The fixed magnet of a spring-applied motor brake: it houses the springs and, when powered, pulls the armature off the friction disc. Positions run back from the pole face.

- Armature: steel, 104 mm across with a 37 mm bore, 0.2 mm from the pole face when new and 0.35 mm when worn.
- Six springs, 7 mm across, 65 N each at a length of 12.2 mm. They should press over the disc's lining, at a mean radius of 38.6 mm.
- Coil: 50.3 x 68.7 x 10.5 mm, giving 390 ampere-turns when hot. Its two leads leave at the top rim.
- Rear shield: a recess of 89.1 mm, 2.5 mm deep. Three M4 screws on a 77 mm circle at 30, 150 and 270 degrees; a 3 mm dowel at 210 degrees on a 79 mm circle.
- Three M4 screws from the front, on a 94 mm circle at the same angles as the shield's.
- A shaft with a 24.7 mm ring passes through.
- Yearly number: 20,000.

The body has to carry flux, so it is mild steel S235, turned from thick tube and then milled on the pole face.

The coil sits in a ring groove from 50 to 69 mm across and 11.2 mm deep, which keeps it 0.7 mm below the pole face. To lift 390 N, the inner pole works at about 0.96 T where it faces the armature. Behind the coil 3.8 mm of steel is left, and carries that flux at 1.4 T. Across a worn gap of 0.35 mm, the air alone takes about 320 of the 390 ampere-turns.

Spring pockets are 7.5 mm wide and 12 mm deep on a 79 mm circle, close to the lining's mean radius. They stand at every 60 degrees from 0, so the screws and dowel fit between them. An 89 mm land at the back centres the body in its recess. A notch 4 mm wide lets the leads out. The bore is 32 mm.

CAD program (build123d, mm):

```python
"""Brake body. The pole face is z = 0; the land at the back is the pilot."""

from math import cos, radians, sin
from build123d import *

BREAK = 0.5  # lead-in chamfers
COVER_ANGLE = 30
BRAKE_D, BRAKE_LAND_D, BRAKE_BORE, BRAKE_T, BRAKE_LAND, BRAKE_CIRCLE = 104, 89, 32, 15, 7, 77
WINDOW, WINDOW_DEPTH, NOTCH_W, NOTCH_DEPTH, NOTCH_ANGLE = (25, 34.5), 11.2, 4, 5, 90
SPRINGS = 6
SPRING_CIRCLE = 79
SPRING_POCKET = (7.5, 12)
SPACER_CIRCLE = 94
SPACER_ANGLE = 30
BRAKE_DOWEL = (3, 8)
BRAKE_DOWEL_ANGLE = 210
DOWEL_GRIP = 0.02


def polar(r, angle):
    return r * cos(radians(angle)), r * sin(radians(angle))


def circle_of(d, count, first=0):
    return [polar(d / 2, first + k * 360 / count) for k in range(count)]


BRAKE_SCREWS = circle_of(BRAKE_CIRCLE, 3, COVER_ANGLE)
SPACERS = circle_of(SPACER_CIRCLE, 3, SPACER_ANGLE)
SPRING_SEATS = circle_of(SPRING_CIRCLE, SPRINGS)
BRAKE_DOWEL_SEAT = polar(SPRING_CIRCLE / 2, BRAKE_DOWEL_ANGLE)


def outline(corners, plane=Plane.XY):
    """A face through corners (x, y), or (x, y, radius) where they are rounded."""
    with BuildSketch(plane) as sketch:
        Polygon(*[c[:2] for c in corners], align=None)
        for radius in sorted({c[2] for c in corners if len(c) > 2}):
            spots = [Vector(c[:2]) for c in corners if c[2:] == (radius,)]
            fillet([v for v in sketch.vertices() if any((Vector(v) - s).length < 1e-4 for s in spots)], radius)
    return sketch.sketch


def section(corners):
    """Half a section (radius, z), to be revolved."""
    return outline(corners, Plane.XZ)


def ring(outer, inner, z0, z1, edge=0):
    """The section of a ring between two diameters, with chamfered edges."""
    a, b, e = inner / 2, outer / 2, edge
    if not edge:
        return [(a, z0), (b, z0), (b, z1), (a, z1)]
    return [(a, z0 + e), (a + e, z0), (b - e, z0), (b, z0 + e), (b, z1 - e), (b - e, z1), (a + e, z1), (a, z1 - e)]


BRAKE_FLANGE_T = BRAKE_T - BRAKE_LAND
BRAKE_OUTSIDE = [(BRAKE_D / 2 - BREAK, 0), (BRAKE_D / 2, BREAK), (BRAKE_D / 2, BRAKE_FLANGE_T - BREAK), (BRAKE_D / 2 - BREAK, BRAKE_FLANGE_T),
                 (BRAKE_LAND_D / 2, BRAKE_FLANGE_T), (BRAKE_LAND_D / 2, BRAKE_T - BREAK), (BRAKE_LAND_D / 2 - BREAK, BRAKE_T)]

bore = BRAKE_BORE / 2
with BuildPart() as body:
    revolve(section([*BRAKE_OUTSIDE, (bore + BREAK, BRAKE_T), (bore, BRAKE_T - BREAK), (bore, BREAK), (bore + BREAK, 0)]), Axis.Z)
    revolve(section(ring(2 * WINDOW[1], 2 * WINDOW[0], 0, WINDOW_DEPTH)), Axis.Z, mode=Mode.SUBTRACT)
    with BuildSketch():
        with PolarLocations((WINDOW[1] + BRAKE_D / 2) / 2, 1, NOTCH_ANGLE):
            Rectangle(BRAKE_D / 2 - WINDOW[1] + 4, NOTCH_W)
    extrude(amount=NOTCH_DEPTH, mode=Mode.SUBTRACT)
    with Locations(SPRING_SEATS):
        Hole(SPRING_POCKET[0] / 2, SPRING_POCKET[1])
    with Locations(SPACERS + BRAKE_SCREWS):
        Hole(4 / 2)
    with Locations(BRAKE_DOWEL_SEAT):
        Hole((BRAKE_DOWEL[0] - DOWEL_GRIP) / 2)

result = body.part
```
